- The leading half of a folding door leaf, on a robot's cargo box.
- Datum: the leading pin's axis; x along the closed door, y inwards.
- Steel pins of 3 mm at x 0 and x 96.5, held 10 mm deep in the ends. They run in tracks 265 apart, with a 1 mm shoe flange at each end.
- At x 96.5 it hinges in the next slat's socket: bore 7.4 mm, mouth 5.75, outside radius 5. It folds up to 72 degrees.
- The leaves meet at x −5.5, with a 2 mm rubber strip on this edge.
- A fixed post passes at y −6.2.
- In a hard stop 10 kg of goods may press on it with 20 N.
- Seen by guests; wiped daily.
- Yearly need: 1,200.

The hinge runs the full height, so an extruded profile brings it for nothing and the slat is only sawn, reamed and anodised. The length is 261.8 mm: 265 less two flanges and 1.2 of play.

A 6.8 mm bead fits the 7.4 socket with 0.3 all round and cannot leave through the 5.75 mouth; it slides in from the end. The 1.6 mm web turns inwards 5.7 mm before the hinge, which clears the socket's 5 mm radius as the leaf folds. A pointed lip on the front covers that gap.

The front face lies at y −5, so 1.2 mm remains to the post. The leading boss ends at x −3.1, which leaves room for the rubber.

Pins press into reamed 2.97 mm holes. If the bead alone took half of the goods' push, 10 × 265/4 = 663 N mm would give 22 MPa.

The part in FreeCAD (millimetres):

```python
"""Wide slat."""

import FreeCAD as App
import Part
from FreeCAD import Vector

DOOR_H = 265
PIN_XS = (5.5, 102, 170)
SLAT_FACE, SLAT_WALL = 5, 1.6
PIN_D = 3
PIN_IN = 10
PIN_PORT = 2.8
PIN_SEAT = PIN_D - 0.03  # reamed for a press fit
BOSS_R = 3.1
BEAD_R = 3.4
SHOE_T = 1
SLAT_H = DOOR_H - 2 * SHOE_T - 1.2
Z = Vector(0, 0, 1)


def outline(corners, z):
    """A face through corners (u, v, radius); rounded corners are square."""
    points = [Vector(u, v, z) for u, v, radius in corners]
    bends = []
    for k, p in enumerate(points):
        radius = corners[k][2]
        back = (points[k - 1] - p).normalize()
        ahead = (points[(k + 1) % len(points)] - p).normalize()
        middle = p + (back + ahead) * (radius * (1 - 0.5 ** 0.5))
        bends.append((p + back * radius, middle, p + ahead * radius))
    edges = []
    for k, (start, middle, end) in enumerate(bends):
        edges.append(Part.LineSegment(bends[k - 1][2], start).toShape())
        if corners[k][2]:
            edges.append(Part.Arc(start, middle, end).toShape())
    return Part.Face(Part.Wire(edges))


WIDE = PIN_XS[1] - PIN_XS[0]
KNUCKLE_GAP = 5.7  # from the hinge pin to the wide slat's web
KNUCKLE_LIP = [(9, 0), (3.2, 0), (3.2, 0.6), (6, 2.7), (9, 0.6)]  # covers the gap


def wide_section(z):
    web = WIDE - KNUCKLE_GAP
    (u0, v0), (u1, v1) = KNUCKLE_LIP[2:4]
    # height at which the lip's slope meets the web
    lip_top = v0 + (KNUCKLE_GAP - u0) * (v1 - v0) / (u1 - u0) - SLAT_FACE
    return outline([
        (-BOSS_R, -SLAT_FACE, 0.4),
        (WIDE - u0, -SLAT_FACE, 0),
        (WIDE - u0, v0 - SLAT_FACE, 0),
        (web, lip_top, 0),
        (web, -SLAT_WALL / 2, 0.4),
        (WIDE, -SLAT_WALL / 2, 0),
        (WIDE, SLAT_WALL / 2, 0),
        (web - SLAT_WALL, SLAT_WALL / 2, 0.4 + SLAT_WALL),
        (web - SLAT_WALL, SLAT_WALL - SLAT_FACE, 0.4),
        (BOSS_R, SLAT_WALL - SLAT_FACE, 0),
        (BOSS_R, BOSS_R, 3),
        (-BOSS_R, BOSS_R, 0.4),
    ], z)


pins = (0, WIDE)

piece = wide_section(-SLAT_H / 2).extrude(Z * SLAT_H)
bead = Part.makeCylinder(BEAD_R, SLAT_H, Vector(WIDE, 0, -SLAT_H / 2))
piece = piece.fuse(bead).removeSplitter()

for x in pins:
    piece = piece.cut(Part.makeCylinder(PIN_PORT / 2, SLAT_H + 2, Vector(x, 0, -SLAT_H / 2 - 1)))
    for end in (1, -1):
        seat = Vector(x, 0, end * (SLAT_H / 2 - PIN_IN - 1))
        piece = piece.cut(Part.makeCylinder(PIN_SEAT / 2, PIN_IN + 2, seat, Z * end))

result = piece
Part.show(result)
```
